An A-shaped prop holds up a conveyor's boom. Its two legs hinge on the wheel axle and lean toward each other by 11.2° each. Design the member that ties them together near the axle; 300 a year.

Its middle line runs parallel to the axle, 230 mm from the axle's axis, and there the legs' flat inner faces are 1,238 mm apart. The legs are 50 mm square tubes with 4 mm walls and outer corners rounded to 8 mm. The next bar between them is 790 mm from the axle's axis. Each normally carries up to 6.3 kN lengthways, and one may carry twice that when the boom rests unevenly. This load tries to spread their feet. The joint must also keep the prop square while it is handled and wheeled over rough yards in all weathers.

The legs' lean turns their load into an outward push at the feet: 12.6 kN × tan 11.2° = 2.5 kN at worst. This bar sits 230 mm above the feet and the next one 790 mm, so the legs act as levers and pull on it with up to 2.5 kN × 790 / 560 = 3.5 kN. Over some 360 mm² of steel that is 10 MPa, so strength doesn't choose the section. Stiff corners do, as the bar must also keep the frame square.

I take 40 × 40 × 2.5 square tube in S235. It is 10 mm narrower than the legs, which leaves 5 mm at each side for a fillet weld. The legs' faces are flat over only 34 mm, so these side welds lie on the rounded corners and bridge a gap of up to 0.6 mm. The bar's closed section resists twisting between the feet.

The tube is sawn from stock, 1,238 mm long on its middle line, with both ends mitred 11.2°. The cuts lie flat on the legs and so set their lean in the welding jig. It has no holes or fittings.

The part in CadQuery (millimetres):

```python
"""Bottom bar, along y from the middle of one end; +x points away from the axle."""

import math
import cadquery as cq

BAR = 40
BAR_T = 2.5
SLEEVE_L = 64
LEG = 50
LOW_AXLE_X = 625
UPRIGHT_L, UPRIGHT_TOP_X = 1500, 402
UPRIGHT_AXLE_X = LOW_AXLE_X + SLEEVE_L + 1
UPRIGHT_BAR_U = 230
HEAD_BELOW = 45

# The legs lean inwards; the bar runs between their inner faces
slope = (UPRIGHT_AXLE_X - UPRIGHT_TOP_X) / (UPRIGHT_L - HEAD_BELOW)
lean = math.atan(slope)
length = 2 * (UPRIGHT_AXLE_X - slope * UPRIGHT_BAR_U - LEG / 2 / math.cos(lean))


def rounded_bar(size, radius):
    """A square bar along y, with BAR to spare at each end."""
    return (
        cq.Workplane("XZ", origin=(0, -BAR, 0))
        .rect(size, size)
        .extrude(-(length + 2 * BAR))
        .edges("|Y")
        .fillet(radius)
    )


# A box tube along y, mitred to the legs
tube = rounded_bar(BAR, 2 * BAR_T).cut(rounded_bar(BAR - 2 * BAR_T, BAR_T))
mitre = BAR * slope
outline = (
    cq.Workplane("XY")
    .polyline([(-BAR, -mitre), (BAR, mitre), (BAR, length - mitre), (-BAR, length + mitre)])
    .close()
    .extrude(BAR, both=True)
)

result = tube.intersect(outline)
```
